This is the top cover of a hotel delivery robot's head, 3,000 a year, indoors; it holds a touch screen sloping 28 degrees, whose glass is 356 mm wide, 216 mm along the slope and 2 mm thick, with a 268 x 158 x 6 mm panel behind. From the centre of the glass's face, the supporting bracket lies parallel and 13 mm below, with screw points ±58 mm along the slope and ±146 mm across; an upward camera (17.6 mm barrel, 44 x 26 mm oval flange, long side across) sits 130 mm behind and 55 mm above; and the covers below, about 390 mm wide, end on a line through 54 mm ahead and 56 mm below, rising 23 degrees rearward. Ahead of that point their edge falls at 45 degrees to 86 mm below, and from there the doors' level top edge, 87.5 mm below, runs on to the front. A 182 mm wide camera housing, its roof 63 mm below the glass's centre, passes under the front edge, people lift there with 100 N, and the 240 mm wide rear cover needs backing at its top against a 100 N push.

A visible double-curved cover at this volume is an ABS moulding, 3 mm thick. The mould opens square to the screen, so the glass recess and the four bosses draw straight. The recess is 2.2 mm deep, which leaves 0.2 mm for adhesive and the glass flush, with 0.4 mm all round. The opening behind is only 272 x 162 mm, so the glass rests on a broad ledge.

The bosses take 3.5 mm screws from the bracket. The front edge lies about 205 mm ahead of the rear screws and the front screws 116 mm, so a 100 N lift there pulls the front pair with 100 × 205 / 116 = 177 N. That is 88 N each if the lift is shared evenly, but about 160 N on the nearer screw if one hand lifts beside the camera housing. A 13 mm screw through the 3 mm bracket has 7 mm of full thread in the ABS, which at 20 MPa in shear holds π × 3.5 × 7 × 20 = 1,500 N.

The camera looks straight up, 28 degrees off the mould's pull, so its 18 mm hole is drilled afterwards; its oval pocket flares and keeps the flange from turning.

Inside the rear edge runs a lip 236 mm long that reaches 5 mm below the shell's edge. At its 1.8 mm root, 100 N spread along it gives 100 × 5 / (236 × 1.8² / 6) = 4 MPa. The front edge is notched round the camera housing with 0.8 mm clearance.

The part in build123d (millimetres):

```python
"""Head shell, where it sits on the robot: -X is the front, Z is up from the floor, and the centre of the glass's face lies at (-46.5, 0, 1018)."""

import functools
import math
from build123d import *

WALL = 3
SEAM = 1  # between fixed covers
HULL = ((-266, 50, 270, 50, 226, 2.4), (-268, 140, 271, 140, 229, 2.4), (-262, 244, 270, 244, 229.5, 2.4),
        (-251, 400, 265, 400, 229.5, 2.4), (-238, 573, 255, 573, 229.5, 2.4), (-227, 710, 243, 720, 229, 2.5),
        (-216, 800, 228, 845, 227, 2.6), (-205, 855, 205, 940, 221, 2.7), (-193, 895, 168, 1000, 212, 2.9),
        (-183, 920, 146, 1035, 203, 3.2), (-171, 940, 124, 1060, 195, 3.5), (-158, 956, 92, 1075, 187, 3.8),
        (-146, 965, 53, 1071, 181, 4.2))
DOOR_EDGE = ((-112, 243), (-99, 573), (-87, 800), (-87, 825), (-91, 846), (-110, 889), (-130, 932))  # x, z
HEAD_SEAM = ((-100, 962), (200, 1090))  # x, z
BACK_HALF = 120  # half width of the rear cover
HEAD_LIP = (BACK_HALF - 2, 5, 1.8)  # half width, height and root of the lip inside the head's rear edge
GLASS = (108, 178, 2)  # half length along the slope, half width, thickness
DISPLAY = (158, 268, 6)  # 11.6 inch panel
POD_Z = 929
POD_HOOD = -151
POD = ((-148, 91, 25.6, 30.7), (-165, 90, 25, 29.6), (-180, 89, 24.5, 28.7), (-198, 86, 23.8, 27.2), (-212, 78, 22.6, 24.8), (-222, 64, 20, 21),
       (-227, 48, 15, 15))  # x, half width, height above and below its middle
POD_OUTLINE = ((0, 0.83), (0.13, 0.81), (0.27, 0.79), (0.45, 0.89), (0.68, 1), (0.92, 0.7), (1, 0), (0.91, -0.68), (0.66, -0.98), (0.3, -1), (0, -1))  # three lobes on top
CROWN_EYE, CROWN_WINDOW, CROWN_Z = (84, 18), (44, 26, 2), 1073  # x and hole diameter of the upward camera, its oval window, and the seat of that
PILOT = {2.9: 2.3, 3.5: 2.8, 4.2: 3.3}  # for tapping screws
HEAD_BOSSES, HEAD_WEB = (58, 146), (74, 13, 3)  # the display bracket: half length, depth and thickness of its web
SIDES = (1, -1)  # right, left
X, Y, Z = Vector(1, 0, 0), Vector(0, 1, 0), Vector(0, 0, 1)


def whole(points):
    """A symmetric outline from its right half."""
    return [*points, *((x, -y) for x, y in reversed(points) if y)]


def zone(points, y0=-300, y1=300):
    """An outline of the side view, extruded across the robot."""
    return Solid.extrude(Face(Wire.make_polygon([(x, y0, z) for x, z in points])), Y * (y1 - y0))


def peg(point, way, d, length, draft=0):
    """A boss, cup or hole that is d across at point and widens along way."""
    plane = Plane(point, z_dir=way)
    if draft:
        return Solid.make_cone(d / 2, d / 2 + length * math.tan(math.radians(draft)), length, plane)
    return Solid.make_cylinder(d / 2, length, plane)


def ring(points):
    return Wire([Edge.make_spline(points, periodic=True, parameters=list(range(len(points) + 1)))])


def plan(row, count=32, ends=4.6):
    """Points round one row: a bowed front and back, round corners and nearly flat sides."""
    xf, zf, xr, zr, half, full = row
    middle, along = Vector(xf + xr, 0, zf + zr) / 2, Vector(xr - xf, 0, zr - zf) / 2
    points = []
    for k in range(count):
        c, s, r = math.cos(k * math.tau / count), math.sin(k * math.tau / count), 1
        for _ in range(20):
            r /= (abs(r * c) ** ends + abs(r * s) ** full) ** (2 / (ends + full))
        points.append(middle + along * (r * c) + Y * (half * r * s))
    return points


def inward(net, depth):
    """Rings of points, moved into their body square to its surface."""
    caps = [(r[len(r) // 4] - r[0]).cross(r[len(r) // 2] - r[0]).normalized() for r in (net[0], net[-1])]
    out = []
    for i, row in enumerate(net):
        moved = []
        for k, point in enumerate(row):
            along = row[(k + 1) % len(row)] - row[k - 1]
            below = along.cross(point - net[i - 1][k]).normalized() if i else -caps[0]
            above = along.cross(net[i + 1][k] - point).normalized() if i + 1 < len(net) else caps[1]
            moved.append(point - (below + above) * (depth / (1 + below.dot(above))))
        out.append(moved)
    return out


def faired(line):
    """The points of a line, with more of them on the smooth curve between."""
    chords = [b - a for a, b in zip(line, line[1:])]
    ways = [(a / a.dot(a) + b / b.dot(b)).normalized() for a, b in zip(chords, chords[1:])]
    ways = [chords[0].normalized() * 2 - ways[0], *ways, chords[-1].normalized() * 2 - ways[-1]]
    points = [p for start, chord, a, b in zip(line, chords, ways, ways[1:]) for p in (start, start + chord / 2 + (a - b) * chord.length / 8)]
    return [*points, line[-1] - ways[-1] * chords[-1].length / 16, line[-1]]


@functools.cache
def body(rows, depth=0, creased=False, start=0):
    """The solid through rows, or what lies deeper than depth inside it; each ring begins at its point number start."""
    net = inward([plan(row) for row in rows], depth)
    if not creased:
        net = zip(*(faired(line) for line in zip(*net)))
    return Solid.make_loft([ring([*points[start:], *points[:start]]) for points in net], creased)


def hit(solid, point, way):
    """Where a ray from inside leaves the solid."""
    found = [p for p, _ in solid.find_intersection_points(Axis(point, way)) if (p - Vector(point)).dot(way) > 0]
    return min(found, key=lambda p: (p - Vector(point)).length)


def pod_outline(x, half, above, below):
    return [Vector(x, u * half, POD_Z + v * (above if v > 0 else below)) for v, u in whole([(v, u) for u, v in POD_OUTLINE])]


def pod_notch(gap):
    """The pod's outline with a gap round it, drawn along X."""
    return Solid.extrude(Face(ring(pod_outline(POD_HOOD + 1, *(size + gap for size in POD[0][1:])))), -X * 120)


def screen_plane():
    """The face of the glass: X up the slope, Z out of the head."""
    xf, zf, xr, zr = HULL[-1][:4]
    return Plane(((xf + xr) / 2, 0, (zf + zr) / 2), x_dir=(xr - xf, 0, zr - zf), z_dir=(zf - zr, 0, xr - xf))


SCREEN = screen_plane()


def head_seam(shift):
    x, z = DOOR_EDGE[-1]
    return [(x, z + shift), *((x, z + shift) for x, z in HEAD_SEAM), (300, HEAD_SEAM[-1][1] + shift)]


def glass_slab(grow, low, high):
    row = (-GLASS[0] - grow, low, GLASS[0] + grow, low, GLASS[1] + grow, HULL[-1][5])
    return SCREEN * Solid.extrude(Face(ring(plan(row))), Z * (high - low))


def head_room(depth):
    """The inside of the head, under the ledge that carries the glass."""
    rows = [(-GLASS[0] - grow, z, GLASS[0] + grow, z, GLASS[1] + grow, HULL[-1][5]) for grow, z in ((depth - 1, -GLASS[2] - 0.2 - depth), (depth + 13, 4))]
    return body(HULL, depth) - SCREEN * Solid.make_loft([ring(plan(row)) for row in rows], ruled=True)


def head_bosses():
    return [SCREEN.from_local_coords((u * HEAD_BOSSES[0], v * HEAD_BOSSES[1], -HEAD_WEB[1])) for u in SIDES for v in SIDES]


def crown_seat(depth):
    """The oval pocket that seats and clocks the upward camera."""
    with BuildPart() as pocket:
        with BuildSketch(Plane.XY.offset(CROWN_Z - depth)), Locations((CROWN_EYE[0], 0)):
            SlotOverall(*(size + 0.2 + depth for size in CROWN_WINDOW[:2]), rotation=90)
        extrude(amount=8, taper=-32)
    return pocket.part


def head_lip():
    """Backs the top of the rear cover, where a hand pushes the robot or strikes the stop button"""
    half, height, root = HEAD_LIP
    front, rear = (Vector(x, 0, z + SEAM) for x, z in HEAD_SEAM)
    lean, sections = math.tan(math.radians(1)), []
    for k in range(-4, 5):
        middle = hit(body(HULL, WALL), front + Y * (half * k / 4), rear - front) - SCREEN.x_dir * (root / 2 - 0.15)
        sections.append(Wire.make_polygon([middle + SCREEN.x_dir * (u * (root / 2 + w * lean)) + (SCREEN.z_dir + Y * (lean * k / 4)) * w
                                           for u, w in ((-1, -height), (1, -height), (1, height), (-1, height))]))
    return Solid.make_loft(sections)


drilled = True

seat = GLASS[2] + 0.2
with BuildPart() as head:
    add(body(HULL))
    add(zone([(-300, DOOR_EDGE[-1][1] + SEAM), *head_seam(SEAM), (300, 1200), (-300, 1200)]), mode=Mode.INTERSECT)
    add(head_room(WALL).cut(crown_seat(WALL), *(peg(point, SCREEN.z_dir, 7, HEAD_WEB[1] - 2, 1) for point in head_bosses())), mode=Mode.SUBTRACT)
    add(head_lip())
    add([glass_slab(0.4, -seat, 5), pod_notch(0.8), crown_seat(0)], mode=Mode.SUBTRACT)
    with BuildSketch(SCREEN):
        RectangleRounded(DISPLAY[0] + 4, DISPLAY[1] + 4, 3)
    extrude(amount=-8, mode=Mode.SUBTRACT)
    add([peg(point, SCREEN.z_dir, PILOT[3.5], HEAD_WEB[1]) for point in head_bosses()], mode=Mode.SUBTRACT)
    if drilled:
        add(peg((CROWN_EYE[0], 0, 1050), Z, CROWN_EYE[1], 40), mode=Mode.SUBTRACT)

result = head.part
```
